- Sits on a servo motor's roof, where the motor's leads meet two cable receptacles.
- Datum: box centre, on the roof; x points to the cable side, y to the rear.
- Roof: M4 threads at (±24, ±20). A frame gasket, 55 by 47 mm inside and 3 wide, is squeezed to 1.2 mm, and metal must then meet metal. Two things stand above the roof: a 4 mm pin at (0, -19), by 0.6 mm, which the box's floor must keep in, and the motor's rear shield from y = 31 on, by 0.5 mm.
- Leads rise at (0, 4) through a grommet that fits a 25 mm hole in a 2.5 mm floor. An earth lug is screwed straight to the roof at (22.5, 0).
- Receptacles on the +x wall: tails 22.2 and 15.9 mm, each with four M3, on squares of 24.6 and 18.3 mm. The larger is in front.
- Inside: three sockets, each on two M4 screws 29, 21 and 15 mm apart.
- Lid: four M4 on a 65 mm square, to fit any way round.
- IP54; cables get pulled. Room 90 by 90 by 60 mm. 3,000 a year.

Posts, bosses and feet all point the way the die opens, so an A380 die-casting gives them for nothing. Drilling and tapping follow.

The box is 76 mm square at its rim and 43 mm high, with 2° of draft. All four walls are 4.5 mm thick, so the rim is alike on every side and the lid fits any way round. That thickness also gives the M3 receptacle holes one and a half diameters of thread. Most of those holes go right through, so the screws need sealing washers.

Four feet, 1.2 mm high, surround the floor screws. They set the gasket's squeeze, place it, and carry the clamping force to the roof.

The floor is only 2.5 mm. The socket screws therefore enter bosses that rise to 10 mm, where their threads can end blind; two of them lie over the gasket, and a through hole there would leak. A slot 15 by 10 mm in the floor lets the earth lug reach the motor itself.

The model, in CadQuery:

```python
"""Terminal box. z is measured from its underside, which stands 1.2 above the roof; the feet reach down to the roof."""

from math import cos, radians, sin, tan
import cadquery as cq

CORE_DRAFT, CAST_R = 3, 0.6
PITCH = {3: 0.5, 4: 0.7}
CLEARANCE = {4: 4.5}
LEAD_HOLE_AT = 113
EARTH_AT = (22.5, 0)
EARTH_SPOT_D = 10
SPOT_DEPTH = 0.3
BOX_W, BOX_H, BOX_CORNER_R, BOX_DRAFT, BOX_AT = 76, 43, 4, 2, 109
BOX_WALL, BOX_FLOOR, POST_R = 4.5, 2.5, 3.8  # all four walls are alike, so the lid fits any way round
GASKET_GAP = 1.2
BOX_SCREW_PITCH = (48, 40)
BOX_SPOT_D = 9
FOOT_D = 6.4
GROMMET_HOLE = 25
GROMMET_Y = LEAD_HOLE_AT - BOX_AT
EARTH_WINDOW_L, BOSS_TOP, BOSS_TAP_DEPTH = 15, 10, 6.4
POWER_PLUG = dict(at=(0, -22), turn=90, screws=29)
SIGNAL_PLUG = dict(at=(0, 25.5), turn=-90, screws=21)
BRAKE_PLUG = dict(at=(-23, 0), turn=0, screws=15)
BOX_PLUGS = (POWER_PLUG, SIGNAL_PLUG, BRAKE_PLUG)
TAIL_PLAY, TAIL_HOLE_DEPTH = 0.3, 8
LID_SCREW_PITCH = 65
LID_TAP_DEPTH = 8.2
RECEPTACLE_Z = 21.3
POWER = dict(y=-16, holes=24.6, tail=22.2)
SIGNAL = dict(y=22, holes=18.3, tail=15.9)


def level(z):
    return cq.Workplane("XY", origin=(0, 0, z))


def lean(depth, angle):
    return depth * tan(radians(angle))


def drill_depth(thread, tapped):
    """Full-diameter depth of the core hole under a blind thread."""
    return tapped + 2 * PITCH[thread]


def tapped(thread, depth):
    """A blind tapped hole, from z = 0 down."""
    r, core_r = thread / 2, (thread - PITCH[thread]) / 2
    drill = drill_depth(thread, depth)
    return (
        cq.Workplane("XZ")
        .polyline([(0, 0), (r, 0), (r, -depth), (core_r, -depth), (core_r, -drill), (0, -drill - lean(core_r, 20))])
        .close()
        .revolve(360, (0, 0, 0), (0, 1, 0))
        .val()
    )


def at_each(points, shape):
    """A copy of the shape at each point of the workplane."""
    return points.eachpoint(lambda loc: shape.moved(loc), True)


def wall_seat(receptacle):
    """Where a receptacle sits on the drafted wall of the box; z points out."""
    x = BOX_W / 2 - lean(BOX_H - RECEPTACLE_Z, BOX_DRAFT)
    return cq.Plane(
        origin=(x, receptacle["y"], RECEPTACLE_Z),
        xDir=(0, 1, 0),
        normal=(cos(radians(BOX_DRAFT)), 0, -sin(radians(BOX_DRAFT))),
    )


def room_plan(inset, post):
    """The inside of the box, round the four corner posts."""
    w, p = BOX_W / 2 - BOX_WALL - inset, LID_SCREW_PITCH / 2 - post
    half = [(w, p), (p, p), (p, w), (-p, w), (-p, p), (-w, p)]
    points = half + [(x, -y) for x, y in half[::-1]]
    return (
        cq.Sketch()
        .polygon(points + points[:1])
        .vertices(">X or <X or >Y or <Y")
        .fillet(1.5)
        .reset()
        .vertices(cq.selectors.BoxSelector((-p - 1, -p - 1, -1), (p + 1, p + 1, 1)))
        .fillet(post - inset - 1)
        .reset()
    )


def socket_screws(plug):
    (x, y), turn = plug["at"], radians(plug["turn"])
    return [(x - reach * sin(turn), y + reach * cos(turn)) for reach in (plug["screws"] / 2, -plug["screws"] / 2)]


SOCKET_SCREWS = [point for plug in BOX_PLUGS for point in socket_screws(plug)]

# the drafted body, widest at its rim
box = (
    level(BOX_H)
    .placeSketch(cq.Sketch().rect(BOX_W, BOX_W).vertices().fillet(BOX_CORNER_R).reset())
    .extrude(-BOX_H, taper=BOX_DRAFT)
)

# the room inside
inset = lean(BOX_H - BOX_FLOOR, BOX_DRAFT)
room = (
    cq.Workplane("XY")
    .placeSketch(
        room_plan(inset, POST_R + inset).moved(cq.Location((0, 0, BOX_FLOOR))),
        room_plan(0, POST_R).moved(cq.Location((0, 0, BOX_H))),
    )
    .loft(ruled=True)
)
box = box.cut(room)

# socket bosses, rounded into the floor together with the walls
boss = cq.Solid.makeCone(4.4, 4, BOSS_TOP - BOX_FLOOR)
box = box.union(at_each(level(BOX_FLOOR).pushPoints(SOCKET_SCREWS), boss))
box = box.faces(cq.selectors.NearestToPointSelector((0, 0, BOX_FLOOR))).edges().fillet(CAST_R)

# feet
foot = cq.Solid.makeCone(FOOT_D / 2, FOOT_D / 2 + 0.15, GASKET_GAP)
box = box.union(at_each(level(-GASKET_GAP).rarray(*BOX_SCREW_PITCH, 2, 2), foot))

# the opening in the floor through which the earth lug reaches the housing
earth_window = (
    level(BOX_FLOOR)
    .center(EARTH_AT[0], EARTH_AT[1] - (EARTH_WINDOW_L - EARTH_SPOT_D) / 2)
    .slot2D(EARTH_WINDOW_L, EARTH_SPOT_D, 90)
    .extrude(-BOX_FLOOR, taper=CORE_DRAFT)
)
box = box.cut(earth_window)

# threads for the lid and the sockets
box = box.cut(at_each(level(BOX_H).rarray(LID_SCREW_PITCH, LID_SCREW_PITCH, 2, 2), tapped(4, LID_TAP_DEPTH)))
box = box.cut(at_each(level(BOSS_TOP).pushPoints(SOCKET_SCREWS), tapped(4, BOSS_TAP_DEPTH)))

# box screws and grommet
box = (
    box.copyWorkplane(level(BOX_FLOOR))
    .rarray(*BOX_SCREW_PITCH, 2, 2)
    .cboreHole(CLEARANCE[4], BOX_SPOT_D, SPOT_DEPTH)
    .copyWorkplane(level(BOX_FLOOR))
    .pushPoints([(0, GROMMET_Y)])
    .hole(GROMMET_HOLE)
)

# receptacles
for receptacle in (POWER, SIGNAL):
    seat = wall_seat(receptacle)
    tail_hole = cq.Workplane(seat).circle((receptacle["tail"] + TAIL_PLAY) / 2).extrude(TAIL_HOLE_DEPTH, both=True)
    screws = cq.Workplane(seat).rarray(receptacle["holes"], receptacle["holes"], 2, 2)
    box = box.cut(tail_hole).cut(at_each(screws, tapped(3, BOSS_TAP_DEPTH)))

result = box
```
